We need a cross wall for the frame of a road robot, 30 a year. It ties two upright side walls of 4 mm aluminium 5052 sheet together; their inner faces are 322 mm apart. Two of these walls also carry the robot arm's pedestal.

Datum: underside of the roof, on the centreline, at the wall's outer face.
- Three M8 screws come down through the roof at x = -45, 0 and 45, 27 mm inboard of the face. Nobody can reach a nut from below.
- The arm's peak moment puts 2.1 kN on one wall, up or down, shared by the three screws.
- The electronics slide in underneath. Keep free: everything lower than 166 mm below the datum, and over the middle 150 mm everything lower than 111 mm. Cables run through above them, over the middle 180 mm and up to 80 mm below the datum. A 10 mm power cable slides in with the electronics; for it, keep free over the middle 212 mm everything lower than 100 mm.

It sits in a closed bay, with some damp.

The wall must bridge 322 mm, hold three threads under the roof and leave a passage below. One sheet of 5052-H32 does this, laser cut with a single bend; it welds to the side walls of the same alloy.

The 46 mm flange lies under the roof. Its three 10.5 mm holes take pressed-in M8 nuts, which need no spanner.

Below it the sheet is an arch. The beam over the opening is 67 mm deep. With 2.1 kN in the middle of the span the moment is 2100 x 322 / 4 = 169 N m, and 4 x 67² / 6 = 2990 mm³ gives 57 MPa. The flange is pulled 18 mm from its bend; over some 130 mm of width that gives about 110, and the alloy yields near 190.

The legs end 155 mm below the roof, 11 mm above the sliding electronics. The opening is 224 mm wide and its upper corners are cut at 45°, so the tall unit in the middle passes, and so do the cables above it. The power cable keeps 6 mm from either leg.

The model, in OpenSCAD:

```openscad
// Bulkhead. Its face lies on y = 0, and its flange points to -y. The roof's underside, the datum, lies on z = 667.

$fn = 96;
eps = 0.01;

clinch_8 = 10.5;  // shank
roof_z = 667;

web_x = 165;
thick = 4;
bend = 5;  // inside radius

flange = 46;
nut = 27;
low = 512;
arch = 112;
arch_top = 600;

pedestal_bolts = [-45, 0, 45];

x = web_x - thick;

// A whole outline from its half at positive u.
function mirrored(half) =
    concat(half, [for (i = [len(half) - 1 : -1 : 0]) [-half[i][0], half[i][1]]]);

function arc(centre, r, from, to, n = $fn / 4) =
    [for (i = [0 : n]) let (a = from + (to - from) * i / n) centre + r * [cos(a), sin(a)]];

// The front view, in x and z.
module outline() {
    polygon(mirrored([
        [x - 12, roof_z + eps],
        [x - 12, roof_z - 20],
        [x, roof_z - 30],
        [x, low],
        [arch, low],
        [arch, arch_top - 30],
        [arch - 30, arch_top]
    ]));
}

// The bent sheet from the side, in y and z.
module sheet() {
    centre = [-bend - thick, roof_z - bend - thick];
    polygon(concat(
        [[0, low - eps]],
        arc(centre, bend + thick, 0, 90),
        [[-flange, roof_z], [-flange, roof_z - thick]],
        arc(centre, bend, 90, 0),
        [[-thick, low - eps]]
    ));
}

module bulkhead() {
    difference() {
        intersection() {
            rotate([90, 0, 90])
                linear_extrude(2 * x + 2, center = true)
                    sheet();
            translate([0, eps, 0])
                rotate([90, 0, 0])
                    linear_extrude(flange + 2 * eps)
                        outline();
        }
        for (u = pedestal_bolts)
            translate([u, -nut, roof_z - thick - eps])
                cylinder(d = clinch_8, h = thick + 2 * eps);
    }
}

bulkhead();
```
